A steering gearbox sits on top of a bearing housing, and its hollow shaft drives the pin that turns a wheel. This part joins the two. The datum is the pin's axis at the housing's top face.

- Housing: 128 x 88 mm in plan, with a 72 mm bore. The bearing's outer ring lies 12 mm down in it and must be kept from rising. That ring is 61 mm inside.
- On the pin, a 45 mm shim and a 44 mm circlip turn just above the bearing's 46 mm inner ring.
- Gearbox: a centring spigot 59.9 mm in diameter and 2.5 mm high underneath.
- Four M6 screws pass from the gearbox into the housing at x = -57 and 32, y = ±32 mm.
- Steering torque up to 60 N m.
- Gearbox and pin must be coaxial. Eight a year.

Coaxial seats on both faces make this a milled part, in 6061-T6. The underside is cut first, with spigot, outline and bore; the upper recess is then set true to that bore.

The spigot is 71.9 mm in diameter, 0.1 under the nominal bore, and 12 mm long, so it centres in the housing and its end retains the outer ring. Its 48 mm bore clears the turning shim by 1.5 mm all round and stays off the inner ring.

Above, a 60 mm recess 3 mm deep takes the gearbox's spigot with 0.5 mm to spare, so the gearbox seats on the flat face. The plate is 8 mm thick, which with the spigot below leaves 17 mm under the recess.

In plan it is 108 x 88 mm: flush with the housing's depth, and just long enough to carry the screws at x = -57. Four 6.6 mm holes let the M6 screws clamp the stack, which carries the 60 N m.

The part in CadQuery (millimetres):

```python
"""Gearbox adapter. Centres the gearbox on the upper bearing's seat, and holds that bearing's outer ring down."""

import cadquery as cq

SIDES = (-1, 1)
CLEAR = {3: 3.4, 4: 4.5, 5: 5.5, 6: 6.6, 8: 9, 10: 11}

LEG_W = 136
SIDE_T = 4
BLOCK_W = LEG_W - 2 * SIDE_T
BEARING_D = 72
BEARING_W = 17
SEAT_DEEP = 29
LEAD_IN = 0.5
GEARBOX_SCREW, GEARBOX_SCREWS = 6, [(x, s * 32) for x in (-57, 32) for s in SIDES]
ADAPTER_T, ADAPTER_SPIGOT, ADAPTER_BORE, ADAPTER_PLAY = 8, SEAT_DEEP - BEARING_W, 48, 0.1
GEARBOX_SPIGOT = 60
SPIGOT_H = 2.5
PLATE_LEFT, PLATE_HALF, PLATE_CORNER = BLOCK_W / 2, 44, 6  # the plate's reach toward -x, its reach toward +x and both ways in y, and its corner radius


def turned(*outline):
    """A half section of (radius, z) corners, revolved about z."""
    return cq.Workplane("XZ").polyline(outline).close().revolve(360, (0, 0, 0), (0, 1, 0))


def gearbox_plan(thickness):
    return (
        cq.Workplane("XY", origin=((PLATE_HALF - PLATE_LEFT) / 2, 0, 0))
        .rect(PLATE_LEFT + PLATE_HALF, 2 * PLATE_HALF)
        .extrude(thickness)
        .edges("|Z")
        .fillet(PLATE_CORNER)
    )


spigot, recess, floor = (BEARING_D - ADAPTER_PLAY) / 2, GEARBOX_SPIGOT / 2, ADAPTER_T - SPIGOT_H - LEAD_IN

boss = cq.Workplane("XY").circle(spigot).extrude(-ADAPTER_SPIGOT).faces("<Z").edges().chamfer(LEAD_IN)
bore = turned((0, -ADAPTER_SPIGOT), (ADAPTER_BORE / 2, -ADAPTER_SPIGOT), (ADAPTER_BORE / 2, floor), (recess, floor), (recess, ADAPTER_T - LEAD_IN),
              (recess + LEAD_IN, ADAPTER_T), (0, ADAPTER_T))
screw_holes = cq.Workplane("XY").pushPoints(GEARBOX_SCREWS).circle(CLEAR[GEARBOX_SCREW] / 2).extrude(ADAPTER_T)

result = gearbox_plan(ADAPTER_T).union(boss).cut(bore).cut(screw_holes)
```
